A sonar transducer with a 38 mm body has to be held upright in a boat's well, free to slide when released. This part hangs from a plate; all depths are below the plate's underside. Three 8-32 screws come down through the plate on a 24.6 mm radius, at 108°, 180° and 252° from the bow. The well begins at 45 mm, has a 61 mm bore and must stay 3 mm clear all round. A tapered ring, 54 mm outside and 17 mm long, is drawn up from below by three 6-32 screws on a 23.7 mm radius, at 60°, 180° and 300°, and should end up at 110 mm; its bore is 41.34 mm at the mouth and narrows 1 in 10. A 3 × 10 mm pin, 92 mm down on the bow side, must enter the transducer's keyway. River water; 150 a year.

Acetal is springy, slides well and hardly swells in water, and it turns cleanly from heavy-wall tube.

The lower end is slotted into four fingers, 14 mm long, with a 1 in 10 cone outside to suit the ring. Cone and finger bore are cut in one chucking so that they run true. The fingers' bore is 37.96 mm, 0.04 under the body, so the transducer stays put while the ring is slack. Above them the bore opens to 38.3 mm and slides freely.

In the well the body is 54 mm across, which leaves 3.5 mm all round. That is too thin for the plate's screws: an 8-32 thread at 24.6 mm radius would have 0.3 mm outside it. A 60 mm collar, 27 mm long and wholly above the well, makes that 3.3 mm.

The holes for the ring's screws are threaded 16 mm deep in the lower shoulder. A 2.9 mm radial hole grips the pin.

The part in CadQuery (millimetres):

```python
"""Clamp sleeve. z = 0 is the lower shoulder, 106 mm below the plate's underside; z points up and x to the bow."""

import math
import cadquery as cq

NO_8 = (4.17, 0.794)  # 8-32 UNC
NO_6 = (3.5, 0.794)  # 6-32 UNC
NO_8_CORE = 3.4
NO_6_CORE = 2.7
TAP_ROOM = 2
SLEEVE_D, SLEEVE_BORE, SLEEVE_L, COLLAR_D, COLLAR_L = 54, 38.3, 106, 60, 27
MOUNT_R, MOUNT_ANGLES, MOUNT_DEPTH = 24.6, (108, 180, 252), 11
TENSION_R = 23.7
TENSION_ANGLES = (60, 180, 300)
TENSION_DEPTH = 16
RING_GAP = 4
RING_EDGE = 0.3
COLLET_D, COLLET_L, COLLET_TAPER = 41.8, 14, 1 / 10  # cone of 1 in 10
COLLET_SLOT, COLLET_SLOTS, COLLET_TURN, COLLET_RAMP, TIP_EDGE = 8, 4, 45, 2, 0.2
COLLET_GRIP = 0.04  # the fingers' bore is so much under the transducer, which stays put while the ring is slack
KEY_D = 3
KEY_H = 14
KEY_FIT = 0.1
CHAMFER = 0.5
PROBE_D = 38


def polar(radius, angles):
    return [(radius * math.cos(math.radians(a)), radius * math.sin(math.radians(a))) for a in angles]


def cone_r(down):
    """The radius of the fingers' cone, so far under the sleeve's shoulder."""
    return (COLLET_D - down * COLLET_TAPER) / 2


r, bore, grip, collar, c = SLEEVE_D / 2, SLEEVE_BORE / 2, (PROBE_D - COLLET_GRIP) / 2, COLLAR_D / 2, CHAMFER
sleeve = (
    cq.Workplane("XZ")
    .polyline([
        (grip + RING_EDGE, -COLLET_L), (cone_r(COLLET_L) - TIP_EDGE, -COLLET_L),
        (cone_r(COLLET_L - TIP_EDGE), TIP_EDGE - COLLET_L), (cone_r(0), 0), (r - c, 0), (r, c),
        (r, SLEEVE_L - COLLAR_L), (collar - c, SLEEVE_L - COLLAR_L), (collar, SLEEVE_L - COLLAR_L + c),
        (collar, SLEEVE_L - c), (collar - c, SLEEVE_L), (bore + c, SLEEVE_L), (bore, SLEEVE_L - c),
        (bore, COLLET_RAMP - RING_GAP), (grip, -RING_GAP), (grip, RING_EDGE - COLLET_L),
    ])
    .close()
    .revolve(360, (0, 0, 0), (0, 1, 0))
)

slots = (
    cq.Workplane("XY")
    .polarArray(grip, COLLET_TURN, 360, COLLET_SLOTS)
    .rect(COLLET_SLOT, COLLET_SLOT)
    .extrude(-COLLET_L)
)
sleeve = sleeve.cut(slots)

top = cq.Workplane("XY", origin=(0, 0, SLEEVE_L)).pushPoints(polar(MOUNT_R, MOUNT_ANGLES))
sleeve = sleeve.cut(top.circle(NO_8[0] / 2).extrude(-MOUNT_DEPTH, combine=False))
sleeve = sleeve.cut(top.circle(NO_8_CORE / 2).extrude(-(MOUNT_DEPTH + TAP_ROOM), combine=False))

shoulder = cq.Workplane("XY").pushPoints(polar(TENSION_R, TENSION_ANGLES))
sleeve = sleeve.cut(shoulder.circle(NO_6[0] / 2).extrude(TENSION_DEPTH, combine=False))
sleeve = sleeve.cut(shoulder.circle(NO_6_CORE / 2).extrude(TENSION_DEPTH + TAP_ROOM, combine=False))

key = cq.Workplane("YZ", origin=(0, 0, KEY_H)).circle((KEY_D - KEY_FIT) / 2).extrude(SLEEVE_D)
sleeve = sleeve.cut(key)

result = sleeve
```
